- Ends the travel of a robot's base axis, which turns ±185° and must stop at ±186.5°, more than a full turn in all.
- Datum: base axis, at a shoulder on the fixed pedestal; x forward.
- Above the shoulder the pedestal has a neck 266 mm across and 29 mm high. The part goes on from above. The column's reducer, 280 mm across, then turns over it, 30 mm above the shoulder.
- A dog on the turning column stands at the front at 0°. It spans radii of 144 to 184 mm and ±6°, and its lower end is 31 mm above the shoulder.
- Two elastic blocks sit on a fixed rib at the rear. Their faces look sideways at y = ±92 mm, from x = -252 to -188 and from 10 mm below the shoulder to 60 mm above it.
- A full-speed blow ends at an estimated 150 kN on a block and 200 kN on the dog. The part may be renewed afterwards.
- 1,200 a year.

A fixed stop can't allow more than a turn, so the dog must push something that moves along. I make a loose ring round the neck, with a finger at the rear for the dog and an arm for each block. With ±6° for the finger too, the ring swings 18.5° each way.

The finger rises to 55 mm and overlaps the dog by 24 mm. The ring is only 28 mm thick, so the dog passes over it by 3 mm, and the reducer, which keeps it on the neck, by 2 mm. At the finger's root, 200 kN on a 15 mm lever gives about 380 N/mm² in bending and 150 in shear. That calls for quenched and tempered 42CrMo4.

The shape is irregular and mostly rough, so it is sand cast; apart from three drilled holes, only the running face and the 266.6 mm bore are cut. The rear third is solid out to 185 mm radius, and gussets run each arm into it. The arms are 55 mm high, to press on about four fifths of the block's height. Three 9 mm holes clamp the casting for machining.

The model, in CadQuery:

```python
"""Trailing stop."""

import math
import cadquery as cq

RANGE = {"A1": (-185, 185)}
SMALL_STOCK = 2.5
LEAD_IN = 0.8
BUFFER_LENGTH = 70  # the stretched arm at full speed brings 2180 J and squeezes it 39
STOP_PAST = 1.5
NECK_R = 133
TRAIL_T = 28
TRAIL_H = 55
FINGER_R = (144, 184)
FINGER_HALF = 6
TRAIL = RANGE["A1"][1] + STOP_PAST + 2 * FINGER_HALF - 180  # the ring's swing each way
RIB_HALF = 22


def polar(r, angle):
    return (r * math.cos(math.radians(angle)), r * math.sin(math.radians(angle)))


def sector(radii, half, middle=0):
    """Corners of a block between two radii and two headings."""
    return [polar(r, middle + s * half) for r, s in ((radii[0], -1), (radii[1], -1), (radii[1], 1), (radii[0], 1))]


def ring_sector(inner, outer, half, middle=0):
    return (
        cq.Workplane("XY")
        .moveTo(*polar(inner, middle - half))
        .lineTo(*polar(outer, middle - half))
        .threePointArc(polar(outer, middle), polar(outer, middle + half))
        .lineTo(*polar(inner, middle + half))
        .threePointArc(polar(inner, middle), polar(inner, middle - half))
        .close()
    )


def outline(points):
    """A polygon; a third number rounds that corner."""
    corners = [p[:2] for p in points]
    sketch = cq.Sketch().polygon([*corners, corners[0]])
    for x, y, *r in points:
        if r:
            sketch = sketch.vertices(cq.selectors.NearestToPointSelector((x, y, 0))).fillet(r[0]).reset()
    return sketch


def turned(profile):
    """Revolves a profile of (radius, height) about z."""
    return cq.Workplane("XZ").polyline(profile).close().revolve(360, (0, 0, 0), (0, 1, 0))


def trail_arm(points):
    """Points of an arm, given where it stands when it meets its buffer: (x, back from the buffer's face)."""
    c, s = math.cos(math.radians(TRAIL)), math.sin(math.radians(TRAIL))
    placed = []
    for x, back, *r in points:
        y = RIB_HALF + BUFFER_LENGTH + back
        placed.append((x * c + y * s, y * c - x * s, *r))
    return placed


def trailing_stop_casting():
    arm = [(-250, 0, 4), (-166, 0, 4), (-140, 38, 4), (-240, 24, 6)]
    gusset = [arm[0], (-172, 0, 15), (-172, -34), (-110, 0), (-20, 52), (-150, 70, 40), arm[3]]  # it runs out in the ring, before the arm and behind it
    ring = turned([
        (NECK_R - 3, -SMALL_STOCK),
        (NECK_R + 16, -SMALL_STOCK),
        (NECK_R + 17, 0),
        (NECK_R + 16, TRAIL_T),
        (NECK_R - 3, TRAIL_T),
        (NECK_R - 4, 0),
    ])
    web = ring_sector(NECK_R + 8, FINGER_R[1] + 1, 60, 180).extrude(TRAIL_T, taper=1.5)
    side = (
        cq.Workplane("XY")
        .placeSketch(outline(trail_arm(gusset)))
        .extrude(TRAIL_T, taper=1)
        .union(cq.Workplane("XY").placeSketch(outline(trail_arm(arm))).extrude(TRAIL_H, taper=1))
    )
    finger = (
        cq.Workplane("XY", origin=(0, 0, TRAIL_T - 1))
        .polyline(sector(FINGER_R, FINGER_HALF, 180))
        .close()
        .extrude(TRAIL_H - TRAIL_T + 1, taper=1)
    )
    return ring.union(web).union(side).union(side.mirror("XZ")).union(finger)


# running face
running_face = cq.Workplane("XY").circle(NECK_R + 25).extrude(-7)

# bore, with a lead-in at the running face
bore_r = NECK_R + 0.3
bore = turned([
    (0, 0),
    (bore_r + LEAD_IN, 0),
    (bore_r, LEAD_IN),
    (bore_r, TRAIL_T + 1),
    (0, TRAIL_T + 1),
])

# clamping holes
bolt_x, bolt_y = trail_arm([(-200, 14)])[0]
clamping_holes = (
    cq.Workplane("XY", origin=(0, 0, TRAIL_H))
    .pushPoints([(bolt_x, -bolt_y), (bolt_x, bolt_y), (-sum(FINGER_R) / 2, 0)])
    .circle(9 / 2)
    .extrude(-TRAIL_H)
)

result = trailing_stop_casting().cut(running_face).cut(bore).cut(clamping_holes)
```
